- Job: joins two members of a simulator's floor frame at a right angle and forms the frame's outer corner, where people walk past.
- Datum: the point where the members' inner edges meet, on their underside.
- Neighbours: two aluminium profiles, 80 mm wide and 40 mm high. Each ends square at the datum and has two M8 threads in its end, 20 and 60 mm from the datum and 20 mm up, 22 mm deep.
- A flat steel plate lies underneath.
- Earth: the frame's protective earth passes from one member to the other through this piece and its screws. The members' threads are bare metal.
- Load: up to 2,160 N along one member, reversing.
- Screws must be reachable from outside with both members in place.
- Dry indoor use; 600 a year.

Four screws must pull two profile ends against one piece, and the outside must not catch a shin. I mill a quarter round of 80 mm radius from 40 mm thick 6061 bar, so that it runs flush with both members. The holes are drilled while the bar is still square, which gives every drill a flat face to start on.

Each screw has a 9 mm hole and a 15 mm access bore that stops 6 mm from the joint face. An M8 × 20 button screw then has 14 mm in the profile. All four bores lie at the same height, so they cross. The heads end 10.4 mm from the joint face and the crossing bores start at 12.5 mm, so no head stands in another screw's way.

Left sharp, the outside would still catch a shin: the top rim would be square, and the two outer bores leave the round at a slant, with edges of only about 32°. The mouths of all four bores are therefore rounded by 1 mm. The top rim is rounded by 3 mm, like the members' own edges; with 1 mm it would stand 0.8 mm proud of them at each joint.

At 2,160 N on two screws, the 6 mm under each head sees about 4 MPa in shear. Anodising matches the profiles, but it insulates. The four seats under the screw heads are therefore masked and stay bare, so that the screws carry the earth across.

The part in build123d (millimetres):

```python
"""Corner."""

from collections import namedtuple
from itertools import groupby
from build123d import *

X, Y, Z = Vector(1, 0, 0), Vector(0, 1, 0), Vector(0, 0, 1)
TO_ZERO = (Align.CENTER, Align.CENTER, Align.MAX)
CLEAR = {3: 3.4, 4: 4.5, 5: 5.5, 6: 6.6, 8: 9, 10: 11, 16: 16.5}
GRID = 40
HALF = GRID / 2
BASE_W = 2 * GRID
CORNER_SEAT, CORNER_BORE = 6, 15
PROFILE_R, MOUTH_R = 3, 1  # rounding of the members' edges, which the top rim continues, and of the bores' mouths
Bore = namedtuple("Bore", "at out d depth through tap thread sink flat", defaults=(False, 0, 0, 0, False))


def clear(at, out, d, depth, sink=0):
    """A through hole from a point on the face that looks along out."""
    return Bore(Vector(at), out, d, depth, through=True, sink=sink)


def seat(at, out, d, depth):
    """A flat-bottomed counterbore."""
    return Bore(Vector(at), out, d, depth, flat=True)


def spot(at, z=Z, x=None):
    return Plane(origin=at, z_dir=z, x_dir=x).location


def drill(bores):
    """Cuts the holes into the part that is being built."""
    for (d, depth, _, tap, thread, sink, _), same in groupby(bores, key=lambda b: b[2:]):
        same = list(same)
        for across, deep in [(d, depth)] + [(tap, thread)] * bool(tap):
            with Locations(*[spot(b.at - b.out * deep / 2, b.out) for b in same]):
                Hole(across / 2, deep / 2)
        if sink:
            with Locations(*[spot(b.at, b.out) for b in same]):
                Cone(d / 2, sink / 2, (sink - d) / 2, align=TO_ZERO, mode=Mode.SUBTRACT)


CORNER_BORES = [
    b for u in (HALF, HALF + GRID) for at, out in (((u, BASE_W, HALF), Y), ((BASE_W, u, HALF), X))
    for b in (seat(at, out, CORNER_BORE, BASE_W - CORNER_SEAT), clear(at, out, CLEAR[8], BASE_W))]

with BuildPart() as part:
    Cylinder(BASE_W, GRID, arc_size=90, align=Align.MIN)
    fillet(part.edges().filter_by(GeomType.CIRCLE).sort_by(Axis.Z)[-1], PROFILE_R)
    drill(CORNER_BORES)
    outside = part.faces().filter_by(GeomType.CYLINDER).sort_by(SortBy.AREA)[-1]
    fillet([edge for mouth in outside.inner_wires() for edge in mouth.edges()], MOUTH_R)

result = part.part
```
